This disc closes the stern of a small underwater vehicle's pressure hull and carries every fitting that passes through that end.

- It bolts to a flange of 156 mm outside and 114 mm bore, with eight M4 threads on a radius of 68.5 mm, the first at 22.5°. A face O-ring lies in the flange at 122.5 mm diameter.
- It takes twelve fittings with M10 x 1 studs, 18 mm long. Each seals with an O-ring on the outer face, has a hexagon of 16 mm across flats, and a nut inside of the same width and 5 mm thick.
- Fittings need at least 23 mm between centres for a socket. The nuts must stay clear of the flange's bore.
- Outside pressure: 0.1 MPa, fresh water.
- Two a year.

Both faces seal, one on the flange's O-ring and the other under twelve fittings. So I turn both faces of a 6061 disc and leave only the holes to the mill. Anodising protects it in the pool.

The plate is 156 mm across, like its flange, and 8 mm thick. Taken as freely supported at the bore, it sees 1.24 × 0.1 × (57/8)² = 6 MPa. Even doubled beside the holes, that is little for this alloy. With 8 mm of plate and 5 mm of nut, the 18 mm stud still has length to spare.

Nine ports sit on a radius of 45 mm and three on 19 mm, which keeps centres at least 26 mm apart. All twelve on the outer ring would leave 23.3 mm, hardly more than the limit. A nut's corner reaches 54.2 mm, inside the bore's 57. The ports are 10.2 mm wide. The M4 heads sit in counterbores 3 mm deep, with 5 mm of metal under them.

CAD program (FreeCAD, mm):

```python
"""Rear plate."""

import math
import FreeCAD as App
import Part
from FreeCAD import Vector

CLEAR = {2.5: 2.9, 3: 3.4, 4: 4.5}
COUNTERBORE = {3: 6.2, 4: 7.6}
BEVEL = 1
CAP_D = 156
CAP_SCREW_R, CAP_SCREWS, CAP_SCREW_START = 68.5, 8, 22.5
PLATE_T = 8
PLATE_SINK = 3
PORT_D = 10.2  # for M10 x 1 penetrators
REAR_PORTS = [(45, 90 + 40 * k) for k in range(9)] + [(19, 90 + 120 * k) for k in range(3)]  # radius, angle


def polar(r, angle):
    return r * math.cos(math.radians(angle)), r * math.sin(math.radians(angle))


def screw_seat(d, head_room, grip):
    """A counterbore above the origin and a clearance hole below it."""
    head = Part.makeCylinder(COUNTERBORE[d] / 2, head_room)
    shank = Part.makeCylinder(CLEAR[d] / 2, grip, Vector(0, 0, -grip))
    return head.fuse(shank)


CAP_HOLES = [polar(CAP_SCREW_R, CAP_SCREW_START + k * 360 / CAP_SCREWS) for k in range(CAP_SCREWS)]

plate = Part.makeCylinder(CAP_D / 2, PLATE_T)
plate = plate.makeChamfer(BEVEL, [e for e in plate.Edges if e.CenterOfMass.z > PLATE_T - 0.01])

seat = screw_seat(4, PLATE_T, PLATE_T)
cuts = [seat.translated(Vector(x, y, PLATE_T - PLATE_SINK)) for x, y in CAP_HOLES]
for p in REAR_PORTS:
    x, y = polar(*p)
    cuts.append(Part.makeCylinder(PORT_D / 2, PLATE_T + 2, Vector(x, y, -1)))
plate = plate.cut(cuts)

result = plate
Part.show(result)
```
